- Job: hold four motors and the flight board of a toy quadcopter, and close the tops of its hollow arms.
- Datum: body axis, x forward, z up.
- Motors: 6 x 15 mm, upright at (±25, ±25), front faces at z = 12.1, shafts up, inserted from below. They need cooling air.
- Lower arm halves: 8 mm outside, 6.2 mm inside, parted at z = 0, at 40° to x. Each ends in a ring whose underside, z = -5.4, is free 5.6 mm outward of the motor's axis.
- Each arm carries two 0.55 mm leads.
- Flight board: underside at z = 1; 1.3 mm locating holes at (-12.5, 7.6) and (12.5, -7); 1.4 mm screws pass at (±12.5, ±11.4).
- Battery below: 17 mm wide, top at z = -1.9, front end at x = 8.5; a 10 x 6 mm foam pad reaches it from the board at x = -3.
- Battery pigtail: two 1 mm leads run down from the board at x = 11.8, y = ±1, and are pulled when the battery is changed.
- Battery door: its 1.5 mm hinge pins lie at x = 12.3, z = -11.6, from y = ±5 to ±6.5, in seats that are open at the top and must be closed.
- Switch knob: its stem, 2.4 mm wide and up to z = 3.3, passes through the right side about x = 0 and slides 1.5 mm; a fork 7 mm wide moves with it inside.
- Feet: 7.4 mm across, on the motors' lower ends up to z = -0.5; the lower arms' rings around them are 8.9 mm inside at z = 0.
- Canopy and light band end at y = ±13.85 and must not spread.
- Load: 2.8 N upward at one motor.
- Quantity: 100,000 a year.

One ABS moulding ties the motors to the board's deck, so their positions do not depend on assembly. The arms are half tubes with 0.9 mm walls. 2.8 N at 18.2 mm from the root is 51 N mm; over a modulus of 5.5 mm³ that is 9 MPa in the arm. Its joint to the thin deck is weaker, so there the lower half, tied on by the hook, must share the load.

Each motor sits in a sleeve with four ribs at 5.92 mm, a 0.08 mm press. Two slits let the sleeve spring and, with the vents outside them, let air reach the can. A lip at the top stops the motor. Outside, a hook reaches down and catches 0.35 mm under the lower ring.

Slits of 0.5 mm in two ribs per arm grip the leads. The deck is 1 mm thick, with two 1.1 mm pins placed unevenly so that the board fits one way only. Below it a 0.9 mm roof shields the battery, leaving 0.5 mm for swelling and a window for the pad. Side rails at y = 13.9 back up the canopy and band.

The model, in build123d:

```python
"""Frame. The upper halves of the arms with their pods, the side rails, the deck and the roof of the battery bay, in one moulding."""

import functools
import math
from build123d import *

BODY_R = 15
DOME_R = 17
TIP_X = 26.8
SHOULDER_R = 8
FLAT_Z = -13  # flat underside
WALL = 0.9
STOUT_WALL = 1
PLAY = 0.1  # between mouldings
DRAFT, SHUT_OFF = 1, 3  # on walls, and where steel closes on steel
DOME_X = TIP_X - DOME_R
ROTOR_PITCH = 50
ARM_R = 4
ARM_ANGLE = 40
ARM_BLEND = 0.5
ROOT_R = 4.8  # collar that fills the canopy's notch
ROOT_Y = 13.3  # inner end of the arms
RAIL_HALF, RAIL_IN, RAIL_OUT = 9.3, 13.9, 15.1
RAIL_H = 5.4
POD_R, POD_BORE_R = 5.35, 4.4
POD_STEPS = (4.85, 4.15, 3.4)  # radii of the concentric steps
POD_MOUTH_R = 2.8
SLEEVE_R = 4.05
GRIP_ARC, SLIT_W = 6, 0.9  # ribs in the sleeve, and the two slits that let it spring
SHOULDER_Z, POD_TOP = 4.1, 13
RING_DEPTH = 5.4  # lower ring of the pod
VENT_R, VENT_ARC = 3.95, 34
LUG_R = 7.05
HOOK_X, HOOK_W, HOOK_BARB, HOOK_ROOT = (4.5, 5.45), 3.8, 0.35, 2.2
POD_RIBS, POD_RIB_DROP, TONGUE_ARC = (55, 125, -125, -55), 0.8, 12  # ribs that centre motor, foot and lower ring
RIB, RIB_DRAFT = 0.8, 0.6
CLIP_X, CLIP_Z, CLIP_SLIT = (-8.5, -13.5), (0.9, 2.65), 0.5  # two slit ribs in each arm pinch its motor's leads
LEAD_IN = 0.4
STEM_W = 2.4
STEM_Z = (-0.5, 3.3)
FORK_W = 7
OVERTRAVEL = 0.3
SCREW_X, SCREW_Y = 12.5, 11.4
CLEAR_D = 1.7
REAR_BEAM_W = 2
DOWELS, DOWEL_D = ((-12.5, 7.6), (12.5, -7)), 1.1  # locate the board one way only
CELL_X = -3
PAD, PAD_CORNER = (10, 6, 4), 1
ROOF_Z, ROOF_HALF = -0.5, 8.6  # between the cell and the board's pins and parts
DOOR_GAP = 0.2
END_WALL, RAMP_TIP = (9, -6.5), (10.5, -10)  # x and z: two ramps lead the cell to the bay's front wall
GRIP_Z = -3  # two ribs on that wall take a pull on the pigtail
HINGE_X = 12.3
HINGE_Z = -11.6
HINGE_HALF = 5
PIN_D = 1.5
BOARD_T = 0.6
BATTERY_AT = (11.8, 0)
MOTOR_D = 6
MOTOR_GRIP = 0.08  # interference in sleeve and foot
SWITCH_TRAVEL = 1.5
POWER_LEAD_D = 1
FOOT_R = 3.7
ROTORS = (("front left", 1, 1, -1, 40), ("front right", 1, -1, 1, -39), ("rear right", -1, -1, -1, 220), ("rear left", -1, 1, 1, 142))
CORNERS = [(sx, sy) for _, sx, sy, _, _ in ROTORS]
ARM_HEADINGS = [sy * (ARM_ANGLE if sx > 0 else 180 - ARM_ANGLE) for sx, sy in CORNERS]
PODS = [Location((sx * ROTOR_PITCH / 2, sy * ROTOR_PITCH / 2, 0), heading) for (sx, sy), heading in zip(CORNERS, ARM_HEADINGS)]
SCREWS = [(sx * SCREW_X, sy * SCREW_Y) for sx, sy in CORNERS]
MOTOR_Z = POD_TOP - WALL
BOARD_Z = STOUT_WALL
POST_Y = (HINGE_HALF + 2 * DOOR_GAP, HINGE_HALF + 2 * DOOR_GAP + WALL)
ROOF_X = (REAR_BEAM_W / 2 - SCREW_X - WALL, END_WALL[0] + WALL / 2)
HOOK_Z = -RING_DEPTH - PLAY
LUG_X = HOOK_X[1] + 1.5 * PLAY
FAR = 100
ABOVE = (Align.CENTER, Align.CENTER, Align.MIN)


def lean(height, angle=DRAFT):
    return height * math.tan(math.radians(angle))


def span(x, y, z):
    """A box between pairs of coordinates."""
    (x0, x1), (y0, y1), (z0, z1) = sorted(x), sorted(y), sorted(z)
    return Solid.make_box(x1 - x0, y1 - y0, z1 - z0, Plane((x0, y0, z0)))


def turned(points, arc=360):
    """A solid of revolution about z from (radius, z) corners; a sector lies evenly about +x."""
    with BuildPart() as solid:
        with BuildSketch(Plane.XZ.rotated((0, 0, -arc / 2))):
            Polygon(*points, align=None)
        revolve(axis=Axis.Z, revolution_arc=arc)
    return solid.part


def post(x, y, z, draft=DRAFT):
    """A drafted rib that has the sizes x and y at its tip z[1] and widens toward its root z[0]."""
    more = lean(abs(z[1] - z[0]), draft)
    with BuildPart() as rib:
        for level, grown in ((z[0], more), (z[1], 0)):
            with BuildSketch(Plane.XY.offset(level)):
                with Locations((sum(x) / 2, sum(y) / 2)):
                    Rectangle(abs(x[1] - x[0]) + 2 * grown, abs(y[1] - y[0]) + 2 * grown)
        loft(ruled=True)
    return rib.part


@functools.cache
def capsule(inset=0.0):
    """The round body, so far under its skin."""
    slope = math.asin((BODY_R - SHOULDER_R) / (DOME_R - SHOULDER_R))
    shoulder_x = DOME_X + (DOME_R - SHOULDER_R) * math.cos(slope)
    blend = (DOME_X + (DOME_R - inset) * math.cos(slope), (DOME_R - inset) * math.sin(slope))
    with BuildPart() as solid:
        with BuildSketch(Plane.XY.rotated((-90, 0, 0))):
            with BuildLine():
                RadiusArc((inset - TIP_X, 0), (-blend[0], blend[1]), DOME_R - inset)
                RadiusArc((-blend[0], blend[1]), (-shoulder_x, BODY_R - inset), SHOULDER_R - inset)
                Line((-shoulder_x, BODY_R - inset), (shoulder_x, BODY_R - inset))
                RadiusArc((shoulder_x, BODY_R - inset), blend, SHOULDER_R - inset)
                RadiusArc(blend, (TIP_X - inset, 0), DOME_R - inset)
                Line((TIP_X - inset, 0), (inset - TIP_X, 0))
            make_face()
        revolve(axis=Axis.X)
    return solid.part


@functools.cache
def hull(inset=0.0):
    """The capsule with its flat underside."""
    return capsule(inset) & span((-FAR, FAR), (-FAR, FAR), (FLAT_Z + inset, FAR))


@functools.cache
def rods(radius, inner_y=ROOT_Y - 3):
    """Four rods along the arms, from the pods' axes inward to a distance from the middle plane."""
    with BuildPart() as solid:
        with Locations(*PODS):
            Cylinder(radius, ROTOR_PITCH * 0.6, rotation=(0, -90, 0), align=ABOVE)
        Box(FAR, 2 * inner_y, FAR, mode=Mode.SUBTRACT)
    return solid.part


@functools.cache
def skin():
    """Body and arms as one solid, with the blend at each arm's root."""
    with BuildPart() as solid:
        add(hull())
        add(rods(ARM_R))
        roots = [e for e in solid.edges() if e.geom_type not in (GeomType.LINE, GeomType.CIRCLE) and ROOT_Y < abs((e @ 0.5).Y) < RAIL_OUT]
        fillet(roots, ARM_BLEND)
    return solid.part


def pod_room():
    """The hollow of a pod's upper half: the barrel, and the sleeve whose straight ribs grip the motor"""
    bore, grip = MOTOR_D / 2 + PLAY / 2, (MOTOR_D - MOTOR_GRIP) / 2
    wide = bore + lean(MOTOR_Z - SHOULDER_Z, 0.8)
    rib = turned([(grip, MOTOR_Z), (grip, SHOULDER_Z + 1.4), (wide + 0.1, SHOULDER_Z + 0.6), (wide + 0.1, MOTOR_Z)], GRIP_ARC)
    with BuildPart() as room:
        add(turned([(0, 0), (POD_BORE_R + 0.05, 0), (POD_BORE_R, SHOULDER_Z), (wide + 0.3, SHOULDER_Z), (wide, SHOULDER_Z + 0.4), (bore, MOTOR_Z), (0, MOTOR_Z)]))
        add([Rot(0, 0, angle) * rib for angle in POD_RIBS], mode=Mode.SUBTRACT)
    return room.part


def sleeve_slits():
    """Both slits of a sleeve; they open into its vents"""
    return post((-SLIT_W / 2, SLIT_W / 2), (PLAY - VENT_R, VENT_R - PLAY), (SHOULDER_Z - PLAY, MOTOR_Z - 0.7), SHUT_OFF)


def hook_width():
    """The wedge that gives a pod's hook its drafted sides."""
    with BuildPart() as wedge:
        with BuildSketch(Plane.YZ):
            corners = [(HOOK_W / 2 - lean(abs(z), SHUT_OFF), z) for z in (2 * HOOK_Z, 0, 2 * HOOK_ROOT)]
            Polygon(*corners, *[(-y, z) for y, z in reversed(corners)], align=None)
        extrude(amount=LUG_R)
    return wedge.part


def pod_hook():
    """It ties the two halves of an arm together at the pod; a fingernail frees it from below"""
    (inner, outer), tip = HOOK_X, HOOK_Z - 1.6
    barb = LUG_X + HOOK_BARB
    with BuildPart() as hook:
        with BuildSketch(Plane.XZ):
            Polygon((inner, HOOK_ROOT), (inner, 0), (inner + lean(-tip, 0.7), tip), (outer - 0.1, tip), (barb, HOOK_Z - 0.4), (barb, HOOK_Z), (outer + lean(-HOOK_Z, 0.7), HOOK_Z), (outer, 0),
                    (outer - 0.05, HOOK_ROOT - 0.4), (POD_R - 0.2, HOOK_ROOT), align=None)
        extrude(amount=HOOK_W, both=True)
        add(hook_width(), mode=Mode.INTERSECT)
    return hook.part


def knob_notch(z):
    """The way for the switch knob's stem, in the underside of the right rail"""
    half = (STEM_W + SWITCH_TRAVEL) / 2 + OVERTRAVEL
    return post((-half, half), (-RAIL_OUT - PLAY, -RAIL_IN + PLAY), z, SHUT_OFF)


def rail_notch():
    return knob_notch((-1, STEM_Z[1] + 2 * PLAY))


def lead_clip():
    """A rib across an arm's hollow. The motor's leads are pushed into its slit, which keeps them above the seam"""
    (mouth, top), half = CLIP_Z, CLIP_SLIT / 2
    with BuildPart() as clip:
        with BuildSketch(Plane.YZ):
            Circle(ARM_R - WALL / 2)
            with Locations((0, mouth)):
                Rectangle(2 * ARM_R, ARM_R, align=(Align.CENTER, Align.MIN), mode=Mode.INTERSECT)
            edge = [(half + LEAD_IN, mouth), (half, mouth + LEAD_IN), (half, top)]
            Polygon(*edge, *[(-y, z) for y, z in reversed(edge)], align=None, mode=Mode.SUBTRACT)
        extrude(amount=RIB / 2, both=True)
    return clip.part


def cell_box():
    """The bay's roof with a window for the pad, its front wall with the ramps, and the posts that close the door's pin seats"""
    (wall_x, wall_z), (tip_x, tip_z) = END_WALL, RAMP_TIP
    with BuildPart() as box:
        add(post((wall_x, wall_x + WALL), (-sum(POST_Y) / 2, sum(POST_Y) / 2), (0, wall_z), RIB_DRAFT))
        for side in (1, -1):
            y = [side * v for v in POST_Y]
            add(post((wall_x, HINGE_X), y, (0, tip_z), RIB_DRAFT))
            add(post((HINGE_X - WALL, HINGE_X + WALL), y, (0, HINGE_Z + PIN_D / 2 + 1.5 * PLAY), RIB_DRAFT))
            grip_y = POWER_LEAD_D - PLAY / 2
            add(span((wall_x + WALL / 2, BATTERY_AT[0] + POWER_LEAD_D), (side * grip_y, side * (grip_y + RIB)), (0, GRIP_Z)))
        with BuildSketch(Plane.XZ):
            Polygon((wall_x - 2 * PLAY, wall_z), (wall_x - 2 * PLAY, tip_z), RAMP_TIP, align=None)
        extrude(amount=BODY_R, both=True, mode=Mode.SUBTRACT)
        with BuildSketch(Plane.XY.offset(ROOF_Z)):
            with Locations((sum(ROOF_X) / 2, 0)):
                Rectangle(ROOF_X[1] - ROOF_X[0], 2 * ROOF_HALF)
            with Locations((CELL_X, 0)):
                RectangleRounded(PAD[0] + 1, PAD[1] + 1, PAD_CORNER + 0.5, mode=Mode.SUBTRACT)
        extrude(amount=-WALL)
        add(span((ROOF_X[0], ROOF_X[0] + WALL), (-ROOF_HALF - 2 * PLAY, ROOF_HALF + 2 * PLAY), (0, ROOF_Z - WALL)))  # it hangs on the rear beam
    return box.part


def between_arms():
    """The room between the arms' inner ends, which lean outward"""
    with BuildPart() as room:
        with BuildSketch(Plane.YZ):
            top = ROOT_Y + lean(BODY_R, SHUT_OFF)
            Polygon((-ROOT_Y, 0), (ROOT_Y, 0), (top, BODY_R), (-top, BODY_R), align=None)
        extrude(amount=FAR, both=True)
    return room.part


step, collar, rim = POD_STEPS
z = SHOULDER_Z
pod = turned([(0, 0), (POD_R, 0), (POD_R - lean(z), z + 0.2), (step, z + 0.6), (step - 0.03, z + 0.85), (POD_BORE_R + 0.1, z + 1.2), (collar + 0.05, z + 1.2), (collar, z + 1.7),
              (SLEEVE_R, z + 1.9), (SLEEVE_R - lean(POD_TOP - z - 2.5), POD_TOP - 0.6), (rim + 0.03, POD_TOP - 0.25), (rim, POD_TOP), (0, POD_TOP)])
mouth = turned([(0, MOTOR_Z), (POD_MOUTH_R - 0.45, MOTOR_Z), (POD_MOUTH_R - 0.4, MOTOR_Z + 0.45), (POD_MOUTH_R, POD_TOP), (0, POD_TOP)])
with BuildPart() as vent:
    with BuildSketch(Plane.XY.offset(z)):
        Circle(POD_BORE_R - 0.02)
        Circle(VENT_R, mode=Mode.SUBTRACT)
        Polygon((0, 0), (POD_R, -lean(POD_R, VENT_ARC / 2)), (POD_R, lean(POD_R, VENT_ARC / 2)), align=None, mode=Mode.INTERSECT)
    extrude(amount=POD_TOP - z, taper=-DRAFT)
upper_rib = post((FOOT_R + 0.15, POD_BORE_R + 0.3), (-STOUT_WALL / 2, STOUT_WALL / 2), (z + 0.2, 0))
tongue = turned([(FOOT_R + 0.2, 0), (POD_BORE_R - PLAY / 2, 0), (POD_BORE_R - PLAY / 2, 0.3 - POD_RIB_DROP), (POD_BORE_R - 0.3, -POD_RIB_DROP), (FOOT_R + 0.2, -POD_RIB_DROP)], TONGUE_ARC)
with BuildPart() as rail:
    with BuildSketch():
        with Locations((0, (RAIL_IN + RAIL_OUT) / 2)):
            RectangleRounded(2 * RAIL_HALF, RAIL_OUT - RAIL_IN, 0.5)
    extrude(amount=RAIL_H, taper=0.6)
    fillet(rail.edges().group_by(Axis.Z)[-1], 0.35)
with BuildPart() as deck:
    with BuildSketch():
        with Locations((-SCREW_X, 0)):
            Rectangle(REAR_BEAM_W, 2 * SCREW_Y)
        for side in (1, -1):
            with Locations((SCREW_X, side * (HINGE_HALF + SCREW_Y) / 2)):
                Rectangle(3.2, SCREW_Y - HINGE_HALF)
            with Locations((END_WALL[0], side * sum(POST_Y) / 2)):
                Rectangle(HINGE_X - END_WALL[0], WALL, align=(Align.MIN, Align.CENTER))
        for sx, sy in CORNERS:
            corners = [(SCREW_X - 1.9, SCREW_Y - 2), (SCREW_X + 2.6, SCREW_Y - 2), (SCREW_X + 5.6, ROOT_Y - 0.3), (SCREW_X + 5.6, ROOT_Y + 0.1), (SCREW_X - 1.9, ROOT_Y + 0.1)]
            Polygon(*[(sx * x, sy * y) for x, y in corners[:: sx * sy]], align=None)
    extrude(amount=BOARD_Z)
with BuildPart() as frame:
    add(skin() & rods(ROOT_R))
    split(bisect_by=Plane.XY, keep=Keep.TOP)
    add(between_arms(), mode=Mode.SUBTRACT)
    Box(FORK_W + SWITCH_TRAVEL + 3 * OVERTRAVEL, (RAIL_IN + RAIL_OUT) / 2, RAIL_H, align=(Align.CENTER, Align.MAX, Align.MIN), mode=Mode.SUBTRACT)  # room for the knob's fork
    add([rail.part, Rot(0, 0, 180) * rail.part, deck.part])
    with Locations(*PODS):
        add([pod, pod_hook()])
    add(rods(ARM_R - WALL, ROOT_Y - 0.3), mode=Mode.SUBTRACT)
    with Locations(*PODS):
        add([pod_room(), sleeve_slits(), mouth, Rot(0, 0, 90) * vent.part, Rot(0, 0, -90) * vent.part], mode=Mode.SUBTRACT)
        add([Rot(0, 0, angle) * rib for angle in POD_RIBS for rib in (upper_rib, tongue)])
        add([Pos(x, 0, 0) * lead_clip() for x in CLIP_X])
    add(rail_notch(), mode=Mode.SUBTRACT)
    add(cell_box())
    with Locations(*[(*at, BOARD_Z) for at in DOWELS]):
        add(turned([(0, 0), (DOWEL_D / 2, 0), (DOWEL_D / 2, BOARD_T), (DOWEL_D / 2 - 0.25, BOARD_T + 0.4), (0, BOARD_T + 0.4)]))
    with Locations(*SCREWS):
        Cylinder(CLEAR_D / 2, BOARD_Z, align=ABOVE, mode=Mode.SUBTRACT)

result = frame.part
```
